The stand of a palletizing robot is levelled on four screw-in feet. Design the piece that gives each foot its thread under the frame.

The frame is a welded steel box section, 50.8 mm wide with 8 mm corner radii and a 4.76 mm wall. Its flat underside is the datum, and it has an 18 mm hole through which the stem can run on upward. The foot has an M16 x 2 stem square to that face and a 24 mm locknut, 14.8 mm high, which tightens upward. The top of the foot's own hexagon is 35.7 mm below the datum at the nominal height, and a few millimetres should be left for levelling downward.

With the arm braking at full reach, one foot pushes with 3 kN or pulls with 2 kN. The frame is powder coated. We need 2000 a year.

The section's wall is only 4.76 mm, little more than two turns of an M16 thread, so the thread needs its own block. I cut it from S235 plate, which welds to the frame without special care. At 15.88 mm thick it holds almost eight turns, about one thread diameter, ample for 3 kN.

Thickness is also limited from below: 35.7 mm less the pad and the 14.8 mm nut leaves 5 mm for levelling down.

The pad is 40 mm wide. Its long edges lie 2.6 mm past the section's flat, where the corner has curved away by only 0.4 mm, so a fillet weld still closes the joint. Its length of 80 mm gives long welds along the section and spreads the foot's push. The nut, 28 mm over its corners, bears fully on it.

The outline is laser-cut with 4 mm corners and tumbled, because coating is thin on sharp edges. The M16 hole is tapped through after welding, so that heat can't pull the thread out of square.

The part in build123d (millimetres):

```python
"""Foot pad. The locknut bears on its lower face, z = 0; the frame's underside, the datum, lies at z = PAD_T."""

from functools import cache
from typing import NamedTuple
from build123d import *

PITCH = {3: 0.5, 4: 0.7, 5: 0.8, 6: 1, 8: 1.25, 10: 1.5, 12: 1.75, 16: 2}
HEAD_SINK = 0.2
PAD_W, PAD_LENGTH, PAD_T = 40, 80, 15.88
FOOT_THREAD = 16


class Holes(NamedTuple):
    """Like holes. Each place lies at a mouth, its z pointing out of the metal."""
    name: str
    places: list
    d: float
    depth: float
    pitch: float = 0
    through: bool = False
    counterbore: tuple = ()
    countersink: float = 0
    reamed: bool = False

    drill_d = property(lambda h: round(h.d - h.pitch + 0.01, 1))
    drill_depth = property(lambda h: h.depth + 2 * h.pitch)


def tapped_through(name, places, d, depth, pitch=0):
    return Holes(name, places, d, depth, pitch or PITCH[d], through=True)


def drill(*sets):
    """Cuts sets of holes in the part that is being built."""
    for holes in sets:
        with Locations(*holes.places):
            if holes.counterbore:
                CounterBoreHole(holes.d / 2, holes.counterbore[0] / 2, holes.counterbore[1], holes.depth)
            elif holes.countersink:
                with Locations((0, 0, HEAD_SINK)):
                    CounterSinkHole(holes.d / 2, holes.countersink / 2 + HEAD_SINK, holes.depth + HEAD_SINK, 90)
            elif holes.pitch and not holes.through:
                CounterBoreHole(holes.drill_d / 2, holes.d / 2, holes.depth, holes.drill_depth)
            else:
                Hole(holes.d / 2, holes.depth)


def foot_pad_outline():
    with BuildSketch() as outline:
        RectangleRounded(PAD_W, PAD_LENGTH, 4)
    return outline.sketch


def foot_pad_holes():
    return (tapped_through("foot", [Pos(0, 0, PAD_T)], FOOT_THREAD, PAD_T),)


@cache
def make_foot_pad():
    with BuildPart() as pad:
        extrude(foot_pad_outline(), PAD_T)
        drill(*foot_pad_holes())
    return pad.part


result = make_foot_pad()
```
